This top plate closes a heavy drone's hub over eight arm roots, 45° apart, each pressing it inward with up to 10 kN, and carries four 30 kg batteries outdoors. About its centre, in mm, neighbours need M6 clearance at (541/574/626,±15) along each arm, (±115,0), (±235,0), (0,±235), (0,±455), (±90,±390) and (±260,±390); M5 at (486,0/±100) midway between arms, at y ±25 about (±420,0), (±15,±235) and (±335,±235), and at x ±39 about (±175,±407), where 49 mm plug tails pass; M4 at (±29,±60); 5 mm rivets at (±368,±28) and (±16,±330); and 20 mm grommets at (−10,±110), (±350,0) and (±420,±75). Hands must reach fuses underneath at (205 to 245,±45) along each arm, and a screwdriver those at radius 395, 22.5° either side of ±y; 20 a year.

Opposite arms push against each other through this plate, so I leave a straight rib along every arm and open the space between. Eight tapered windows with 15 and 20 mm corners give the hands their way to the motor fuses; four 16 mm holes admit the screwdriver.

A rib is weakest beside a pair of M5 clearance holes, where about 52.5 mm of width remain. At 4 mm thick, one rib taking the whole 10 kN sees 10,000 / 210 = 48 MPa, far below what 7075-T6 bears. Buckling sets the thickness instead: spacers under the M6 points inside the ring of arms hold the plate at intervals, except at (0,±455), where the screws only carry antennas. I estimate that it buckles at about twice the full load, which needs a test.

The outline runs out into a lobe over each arm root and is cut back between them to save weight. Everything lies in one plane, so a laser cuts outline, windows and holes together, and positions stay true to each other. Anodising protects it outdoors.

CAD program (CadQuery, mm):

```python
"""Deck."""

from math import atan2, cos, degrees, hypot, radians, sin, tan
import cadquery as cq

ARMS = 8
ARM_STEP = 360 / ARMS
CLEAR = {3: 3.4, 4: 4.5, 5: 5.5, 6: 6.6, 8: 9}
DECK_T = 4
ROOT_X1 = 635
ROOT_SCREW_X = (541, 574, 626)
ROOT_SCREW_Y = 15
PLATE_LOBE = [(533, -46, 30), (ROOT_X1 + 2, -26, 5), (ROOT_X1 + 2, 26, 5), (533, 46, 30)]
DECK_PROPS = [(0, -235), (0, 235)]  # with these two spacers the deck buckles only at twice full thrust
DECK_WINDOW = [(150, -32, 15), (365, -105, 20), (365, 105, 20), (150, 32, 15)]
FLANGE_X = 486
FLANGE_Y = (-100, 0, 100)
PACK_X = 175
PACK_Y = 195
PACK_LUGS = [(60, -PACK_Y), (-85, PACK_Y), (85, PACK_Y)]
PLUG_Y = 212
PLUG_SCREWS = [(-39, 0), (39, 0)]
PLUG_HOLE = 50
STRAP_Y = 40
LOOP_X = 160
CABLE_HOLE = 20
COVER_RIVETS = [(x, s * y) for x, y in ((368, 28), (16, 330)) for s in (-1, 1)]
RIVET_D = 5
DAMPERS = [(x, y) for x in (-29, 29) for y in (-60, 60)]
ANTENNA_Y = 455
RADIO_X = -420
RECEIVER_X = 420
COAX_Y = 75
DECK_CABLES = [(-10, 110), (-10, -110), (-350, 0), (350, 0), *[(x, y) for x in (RADIO_X, RECEIVER_X) for y in (-COAX_Y, COAX_Y)]]
UNIT_SCREWS = [(0, -25), (0, 25)]  # the two M5 holes of each boxed unit
FEED_ANGLES = (67.5, 112.5, 247.5, 292.5)
CONTACTOR_R = 290
CONTACTOR_SPAN = 90
FUSE_SPAN = 60
FUSE_ACCESS = 16
FEED_R = CONTACTOR_R + CONTACTOR_SPAN / 2 + FUSE_SPAN


def polar(r, angle):
    return r * cos(radians(angle)), r * sin(radians(angle))


def turned(x, y, angle):
    return polar(hypot(x, y), degrees(atan2(y, x)) + angle)


def outline(corners):
    """A closed wire through corners (x, y, radius)."""
    spots, ends = [cq.Vector(x, y) for x, y, _ in corners], []
    for k, (spot, (_, _, r)) in enumerate(zip(spots, corners)):
        back, on = (spots[k - 1] - spot).normalized(), (spots[(k + 1) % len(spots)] - spot).normalized()
        half = back.getAngle(on) / 2
        ends.append((spot + back * (r / tan(half)), spot + (back + on).normalized() * (r / sin(half) - r), spot + on * (r / tan(half))))
    start = ends[-1][-1]
    path = cq.Workplane("XY").moveTo(start.x, start.y)
    for first, middle, last in ends:
        path = path.lineTo(first.x, first.y).threePointArc((middle.x, middle.y), (last.x, last.y))
    return path.close()


def all_round(corners, count=ARMS, first=0):
    return [(*turned(*c[:2], first + 360 * k / count), *c[2:]) for k in range(count) for c in corners]


def root_screws(xs=ROOT_SCREW_X):
    return [(x, y) for x in xs for y in (-ROOT_SCREW_Y, ROOT_SCREW_Y)]


PACKS = [(x, y, 0 if y > 0 else 180) for x, y in ((PACK_X, PACK_Y), (-PACK_X, PACK_Y), (-PACK_X, -PACK_Y), (PACK_X, -PACK_Y))]


def by_packs(spots):
    """Where spots, given about a pack, lie on the deck for all four."""
    return [(x + u * (1 if y > 0 else -1), y + v * (1 if y > 0 else -1)) for x, y, _ in PACKS for u, v in spots]


PACK_PINS, PLUGS, LOOPS = by_packs(PACK_LUGS), by_packs([(0, PLUG_Y)]), by_packs([(-LOOP_X, STRAP_Y), (LOOP_X, STRAP_Y)])
DECK_UNIT_SCREWS = [(u + x, v + y) for u, v in [(RADIO_X, 0), (RECEIVER_X, 0), *LOOPS] for x, y in UNIT_SCREWS] + by_packs([(x, PLUG_Y + y) for x, y in PLUG_SCREWS])
RIVETS = all_round(COVER_RIVETS, 2)
SPACERS = PACK_PINS + DECK_PROPS
FLANGE_SCREWS = all_round([(FLANGE_X, y) for y in FLANGE_Y], first=ARM_STEP / 2)
PLUS_FEEDS = [polar(FEED_R, a) for a in FEED_ANGLES]

deck = outline(all_round(PLATE_LOBE)).extrude(DECK_T)

window = outline(DECK_WINDOW).extrude(DECK_T)
for k in range(ARMS):
    deck = deck.cut(window.rotate((0, 0, 0), (0, 0, 1), ARM_STEP * (k + 0.5)))

for d, spots in (
    (CLEAR[6], all_round(root_screws()) + SPACERS + [(0, -ANTENNA_Y), (0, ANTENNA_Y)]),
    (PLUG_HOLE, PLUGS),
    (CABLE_HOLE, DECK_CABLES),
    (FUSE_ACCESS, PLUS_FEEDS),
    (CLEAR[5], DECK_UNIT_SCREWS),
    (RIVET_D, RIVETS),
    (CLEAR[5] + 0.5, FLANGE_SCREWS),
    (CLEAR[4], DAMPERS),
):
    deck = deck.cut(cq.Workplane("XY").pushPoints(spots).circle(d / 2).extrude(DECK_T))

result = deck
```
